A spraying drone carries its battery between two frame beams. One hanger on each side holds the pack up and keeps it from sliding. We need 400 a year.

Datum: centre of the pack's underside.
- Pack: 194 wide, 270 long, 274 high, upright corners of radius 8, edges of the underside chamfered by 3, 15 kg. It is lowered in from above and must lift out freely.
- Beam: runs lengthwise, 40 wide, its centre 122 to the side; its top is 198 up and its inner face 102 to the side. Its long edges have a radius of 2.5.
- Fixing points on the beam's top: four M5 threads on its centre line, at 40 and 80 to each side of the middle. Their heads stand 1 mm proud.
- Load: 147 N down on each hanger, in a 2 g landing.
- Outdoors, with rain and crop chemicals.
- The same piece must serve left and right.

Pack and beam leave a slot only 5 mm wide, so the hanger has to be sheet there. I cut it from 2.5 mm 5052-H32, which bends at a radius of one thickness, and fold it four times.

The web stands 2 mm off the pack and 0.5 mm off the beam. A top flange rests on the thread heads. A foot reaches 27 mm under the pack, and a tab at each end stops it lengthwise with 1 mm of play.

With the load at the foot's tip, 30 mm from the web, the web bends by 147 × 30 = 4,400 N mm. Four windows take out about 160 g and leave 76 mm of width: 4,400 / 79 mm³ = 56 MPa, well under the sheet's yield of about 190.

The 6.6 mm holes let the hanger shift 0.8 mm lengthwise and toward the pack to suit it, but only 0.5 mm outward, where the web meets the beam. The piece is symmetrical end to end, so one part fits both sides.

The model, in CadQuery:

```python
"""Battery hanger, on the +x side. The centre of the pack's underside lies at (0, 0, 470)."""

import cadquery as cq

CLEAR = {3: 3.4, 4: 4.5, 5: 5.5, 6: 6.6, 8: 9}  # ISO 273 clearance holes
FRAME_BOTTOM, FRAME_TOP = 602, 668
BEAM_X = 122
BATTERY_Z = 470
BATTERY = (194, 270, 274)
HANGER_T, HANGER_X, HANGER_FLANGE, HANGER_FOOT, HANGER_TAB, HANGER_SCREWS = 2.5, 99, 36, 30, 18, (-80, -40, 40, 80)
TAB_Z, NUT_HEAD = (484, 592), 1

HANGER_HALF = BATTERY[1] / 2 + 1 - HANGER_T  # half the web's flat length
HANGER_WINDOWS = [(s * 14, s * (HANGER_HALF - 24), *heights) for s in (1, -1) for heights in ((BATTERY_Z + 32, FRAME_BOTTOM - 14), (FRAME_BOTTOM + 10, FRAME_TOP - 14))]

t, web = HANGER_T, HANGER_X + HANGER_T / 2
top, foot = FRAME_TOP + NUT_HEAD + t / 2, BATTERY_Z - t / 2

# Flange, web and foot, bent at an inner radius of one thickness
hanger = (
    cq.Workplane("XZ")
    .moveTo(web + HANGER_FLANGE, top + t / 2)
    .lineTo(HANGER_X + 2 * t, top + t / 2)
    .tangentArcPoint((-2 * t, -2 * t))
    .lineTo(HANGER_X, foot + 1.5 * t)
    .tangentArcPoint((-t, -t))
    .lineTo(web - HANGER_FOOT, foot + t / 2)
    .lineTo(web - HANGER_FOOT, foot - t / 2)
    .lineTo(HANGER_X - t, foot - t / 2)
    .tangentArcPoint((2 * t, 2 * t))
    .lineTo(HANGER_X + t, top - 1.5 * t)
    .tangentArcPoint((t, t))
    .lineTo(web + HANGER_FLANGE, top - t / 2)
    .close()
    .extrude(HANGER_HALF, both=True)
)

# End tabs
end = HANGER_HALF + 1.5 * t
tab = (
    cq.Workplane("XY", origin=(0, 0, TAB_Z[0]))
    .moveTo(HANGER_X + t, HANGER_HALF - 5)
    .lineTo(HANGER_X + t, HANGER_HALF)
    .tangentArcPoint((-2 * t, 2 * t))
    .lineTo(web - HANGER_TAB, end + t / 2)
    .lineTo(web - HANGER_TAB, end - t / 2)
    .lineTo(HANGER_X - t, end - t / 2)
    .tangentArcPoint((t, -t))
    .lineTo(HANGER_X, HANGER_HALF - 5)
    .close()
    .extrude(TAB_Z[1] - TAB_Z[0])
)
hanger = hanger.union(tab).union(tab.mirror("XZ"))

for y0, y1, z0, z1 in HANGER_WINDOWS:
    window = (
        cq.Workplane("XY")
        .box(t, abs(y1 - y0), z1 - z0)
        .edges("|X")
        .fillet(12)
        .translate((web, (y0 + y1) / 2, (z0 + z1) / 2))
    )
    hanger = hanger.cut(window)

screws = (
    cq.Workplane("XY", origin=(0, 0, top + t / 2))
    .pushPoints([(BEAM_X, y) for y in HANGER_SCREWS])
    .circle(CLEAR[6] / 2)
    .extrude(-t)
)
result = hanger.cut(screws)
```
